- Two of these join a gearmotor to a gear shaft through a floating acetal disc that takes up their offset; 240 a year.
- Shaft: 10 mm, with a 3 x 3 x 8 parallel key standing 1.2 mm proud. The shaft runs on past the hub into the disc's 11 mm bore.
- Disc: 25 mm across, with a slot 6.06 wide and 3.7 deep across each face.
- From the disc's face to the nearest fixed face behind the hub: 10.1 mm. On the motor side the hub passes through a 26 mm hole.
- Torque: 4.2 N m in normal work, 10 N m at the gearbox's limit, in both directions.
- The hub must not creep along its shaft.

The key decides the material. Its straight flank bears on about 1.4 x 5 = 7 mm² of the hub, 5.5 mm from the axis. At 10 N m that is 1.8 kN, or some 260 MPa. 6061 would be at its yield; 7075-T6 has about twice the strength needed.

The hub is turned from bar to 25 mm, the disc's own diameter, which still passes the 26 mm hole. Its body is 9.5 mm long, leaving 0.1 mm to the disc and 0.5 mm behind. A tenon 6 mm wide and 3.5 mm high is milled across the end: 0.06 mm of play in the slot lets the disc slide, and 0.3 mm at the bottom keeps it from wedging.

The bore is reamed to 10.03 mm and the keyway broached. An M4 set screw halfway along the body, a quarter turn from the key, stops the hub from creeping.

The model, in CadQuery:

```python
"""Coupling hub."""

import cadquery as cq

LEAD_IN = 0.4
SLIP = 0.03
SHAFT_D = 10
KEY = 3
COUPLING_D = 25
HUB_LENGTH = 9.5
TENON_WIDTH = 6
TENON_HEIGHT = 3.5
COUPLING_BORE, KEYWAY_WIDTH, KEYWAY_TOP = SHAFT_D + SLIP, KEY + 0.04, SHAFT_D / 2 + 1.4

side = (TENON_WIDTH + COUPLING_D) / 2

hub = (
    cq.Workplane("XY")
    .circle(COUPLING_D / 2)
    .extrude(HUB_LENGTH + TENON_HEIGHT)
    .faces(">Z")
    .workplane(origin=(0, 0, 0))
    .pushPoints([(side, 0), (-side, 0)])
    .rect(COUPLING_D, 2 * COUPLING_D)
    .cutBlind(-TENON_HEIGHT)
    .faces(">Z")
    .workplane(origin=(0, 0, 0))
    .hole(COUPLING_BORE)
    .faces("<Z")
    .edges(cq.selectors.RadiusNthSelector(0))
    .chamfer(LEAD_IN)
)

keyway = cq.Workplane("XY").box(KEYWAY_TOP, KEYWAY_WIDTH, HUB_LENGTH, centered=(False, True, False))
screw_hole = (
    cq.Workplane("XZ", origin=(0, COUPLING_D / 2, HUB_LENGTH / 2))
    .circle(4 / 2)
    .extrude(COUPLING_D / 2)
)

result = hub.cut(keyway).cut(screw_hole)
```
